A lifting arm turns on a vertical axis, and something on its turning flange must strike the end stop. That something is your part.

Heights are measured down from the flange's underside. The flange is 235 across. Its hub is 146 across and 29 long. Below the hub lies a loose stop ring, 160 across, from 30 to 45 down, with one tab that reaches a radius of 109. The fixed housing below is 146 across.

The part meets the tab from either side through a bought buffer, 25 across and 12 high, with an M6 x 6 stud. The buffers should meet the tab at its middle height. A stop takes 14 J and up to 6 kN. Stay within a radius of 117 and 65 down. We build 60 machines a year, with one each.

The part hangs from the flange, passes outside the loose ring and carries a buffer on each flank. One flat plate does this, laser-cut from 20 mm S355 and welded to flange and hub.

One M6 hole runs through the thickness at a radius of 96, 37.5 down, at the tab's middle height. It takes both studs, with 8 left between them. The plate runs out to 110 and down to 52, so it backs the whole 25 face of each buffer. Below the hub its inner edge steps out to 82, which clears the ring by 2.

At the flange, 6 kN × 37.5 mm = 225 N m acts on a section 34 wide and 20 thick. That is 99 MPa, even if the weld to the hub carried nothing. A 3 mm snipe clears the corner between hub and flange.

The part in build123d (millimetres):

```python
"""Slew stop lug, drawn flat: x is the radius from the arm's vertical axis, y the height, 0 at the flange's underside and negative below it, and z the thickness."""

import math
from collections import namedtuple
from build123d import *

LOW = (Align.CENTER, Align.CENTER, Align.MIN)
UP = (0, 0, 1)
DOWN = (0, 0, -1)
PITCH = {4: 0.7, 5: 0.8, 6: 1, 8: 1.25, 10: 1.5, 12: 1.75, 16: 2, 20: 2.5}  # ISO 261 coarse
DRILL_POINT = 118
Drilling = namedtuple("Drilling", "kind d depth at along blind pitch sink")


def tan(angle):
    return math.tan(math.radians(angle))


def tapped(size, depth, along, spots, blind=False):
    d, pitch = size if isinstance(size, tuple) else (size, PITCH[size])
    return [Drilling("tapped", d, depth, at, along, blind, pitch, 0) for at in spots]


def pilot(hole):
    """The diameter and the full depth of the drill that starts a hole."""
    if hole.kind == "tapped":
        return round(hole.d - hole.pitch + 0.01, 1), hole.depth + round(2.5 * hole.pitch + 0.5)
    return (round(hole.d - 0.2, 1), hole.depth + 0.5) if hole.kind == "reamed" else (hole.d, hole.depth)


def drill(holes):
    """Cuts holes in the part that is being built; a blind one ends in the drill's point."""
    for hole in holes:
        mouth = Plane(hole.at, z_dir=hole.along)
        with Locations(mouth):
            Cylinder(hole.d / 2, hole.depth, align=LOW, mode=Mode.SUBTRACT)
            if hole.sink:
                Cone(hole.sink / 2, hole.d / 2, (hole.sink - hole.d) / 2, align=LOW, mode=Mode.SUBTRACT)
        if hole.blind:
            d, depth = pilot(hole)
            point = outline((0, 0), (d / 2, 0), (d / 2, depth), (0, depth + d / 2 / tan(DRILL_POINT / 2)))
            revolve(mouth.location * Rot(90, 0, 0) * point, Axis(hole.at, hole.along), mode=Mode.SUBTRACT)


def outline(*points):
    """A closed sketch through corners (x, y), or (x, y, radius) where they are rounded."""
    with BuildSketch() as sketch:
        Polygon(*[point[:2] for point in points], align=None)
        for x, y, *radius in points:
            if radius:
                fillet(sketch.vertices().sort_by_distance((x, y, 0))[0], radius[0])
    return sketch.sketch


HEAD_Z = 1850  # top of the turning flange; this and RING_SEAT, the loose ring's underside, are heights above the floor
HOUSING_D = 146
RING_SEAT = 1790
RING_T = 15
SLEW_LUG_X, SLEW_LUG_T, SLEW_LUG_L = (82, 110), 20, 52
HUB_H, TOP_FLANGE_T = 29, 15
SLEW_LUG_HOLES = tapped(6, SLEW_LUG_T, DOWN, [(sum(SLEW_LUG_X) / 2, RING_SEAT + RING_T / 2 - HEAD_Z + TOP_FLANGE_T, SLEW_LUG_T)])

(inner, outer), hub = SLEW_LUG_X, HOUSING_D / 2
with BuildPart() as lug:
    extrude(outline((hub + 3, 0), (hub, -3), (hub, -HUB_H), (inner, -HUB_H), (inner, -SLEW_LUG_L, 3), (outer, -SLEW_LUG_L, 3), (outer, 0)), SLEW_LUG_T, dir=UP)
    drill(SLEW_LUG_HOLES)

result = lug.part
```
